- The pivot on which a mower's cutting blade swings. It lets the blade fold back from a stump although its bolt is fully tightened.
- It sits between two carrier plates whose facing surfaces are 6 mm apart, and an M12 bolt through both plates clamps it.
- The blade is 5 mm thick and 60 mm wide at this point. Its eye is cut 0.4 mm larger than this part.
- Load: 8.5 kN outward from the blade, with blows from stones, while the blade rocks slightly.
- Soil and wet grass reach it; nobody will grease it.
- Make 600 a year.

The bush must keep the plates apart, so its length is the full 6 mm. The blade, at 5 mm, then has 1 mm of free play however hard the bolt is pulled up.

For the diameter I weigh pressure against the blade's strength. At 24 mm the blade bears on 24 × 5 mm, so 8.5 kN makes 71 MPa, and about 18 mm of blade remains on each side of its eye. A bush of 16 mm would raise the pressure to 106 MPa on a joint that runs dry and dirty.

The bore is 12.2 mm, close round the bolt, so that the blade's radius hardly shifts.

It is turned from C45 bar and parted off, with a 0.4 mm chamfer at one end. Hardening to 45 HRC lets the surface stand blows and grit, and blackening adds no thickness that would upset the fit.

The model, in CadQuery:

```python
"""Blade bush."""

import cadquery as cq

BLADE_GAP = 6
BLADE_BUSH_D = 24
BLADE_BUSH_BORE = 12.2

result = (
    cq.Workplane("XY")
    .circle(BLADE_BUSH_D / 2)
    .extrude(BLADE_GAP)
    .faces(">Z")
    .edges()
    .chamfer(0.4)
    .faces("<Z")
    .workplane()
    .hole(BLADE_BUSH_BORE)
)
```
